A forklift's steer axle rocks on one lengthwise pin, 3° each way, all day on rough ground. Design the pin.

From the rear, in line: a hanger 25 thick, a gap of 1, the axle's block 114 long, a gap of 1, and a second hanger of 25. The hangers are bored 40.5. The block has a bronze bush 40 long at each end, with a finished bore of 40.05, and grease reaches the space between them.

The wheels push up with 25 kN, and this force acts 14 behind the block's front face. The pin must stay still in the hangers while the block turns. An M12 set screw comes through the middle of each hanger from the truck's right. The pin goes in from behind and must be drawn out again for new bushes. Mud and spray. 150 a year.

The force lies close to the front hanger, which takes 25 × 113.5 / 141 = 20 kN. It bends the pin most at the middle of the front bush, 33.5 from the hanger's middle: 20,100 × 33.5 / 6,260 = 108 MPa. A hard bump that doubles this still suits 42CrMo4, so the pin is turned from that and blackened.

The shank is 39.95 in diameter, which leaves 0.10 in the bushes for grease. It is 168 long and ends 2 past the front hanger.

A head of 49 × 8 stops the pin at the rear hanger. It lies flat on the hanger, so a puller can't get behind its rim, and a plain head would leave nothing to draw the pin out by. So an M12 thread 20 deep in the middle of the head's rear face takes a slide hammer. It leaves 11 of steel beside the rear set screw's dimple, and is packed with grease against mud and rust. Each set screw sinks into a dimple 12.5 wide and 3 deep, in the middle of its hanger. The dimples keep the pin from turning and creeping, and any burr that a screw raises lies below the surface, so the pin still slides out.

The model, in FreeCAD:

```python
"""Pivot pin. z = 0 is the head's seat on the rear hanger, +z points to the truck's rear and +x to its right, where the set screws enter."""

import FreeCAD as App
import Part
from FreeCAD import Vector

AFT = Vector(-1, 0, 0)  # along the pin's own -x, which is the truck's left once the pin is fitted
DIMPLE = 3  # how deep a set screw sinks into the pin that it locks
PIVOT_SPAN = (-100, 14)
PIVOT_D = 40
HANGER_T = 25


def holes(diameter, mouths, way, depth):
    """Holes from each mouth along way."""
    return [Part.makeCylinder(diameter / 2, depth, Vector(*mouth), way) for mouth in mouths]


def spun(corners):
    """Revolves corners (r, z) about z."""
    points = [Vector(r, 0, z) for r, z in corners]
    face = Part.Face(Part.makePolygon(points + points[:1]))
    return face.revolve(Vector(0, 0, 0), Vector(0, 0, 1), 360)


PIVOT_PIN_L = PIVOT_SPAN[1] - PIVOT_SPAN[0] + 2 * HANGER_T + 4
diameter = PIVOT_D
screw = 12
heights = (-HANGER_T / 2, HANGER_T / 2 + 2 - PIVOT_PIN_L)

# the outside as corners (r, z), with lead-in chamfers
edge = 1.0
pin_r = (PIVOT_D - 0.05) / 2
head_r = 49 / 2
profile = [
    (0, -PIVOT_PIN_L),
    (pin_r - edge, -PIVOT_PIN_L),
    (pin_r, -PIVOT_PIN_L + edge),
    (pin_r, 0),
    (head_r - edge, 0),
    (head_r, edge),
    (head_r, 8 - edge),
    (head_r - edge, 8),
    (0, 8),
]

part = spun(profile)
part = part.cut(holes(screw + 0.5, [(diameter / 2, 0, z) for z in heights], AFT, DIMPLE))
part = part.cut(holes(12, [(0, 0, 8)], Vector(0, 0, -1), 20))  # M12 in the head's rear face, for the slide hammer that draws the pin out

result = part
Part.show(result)
```
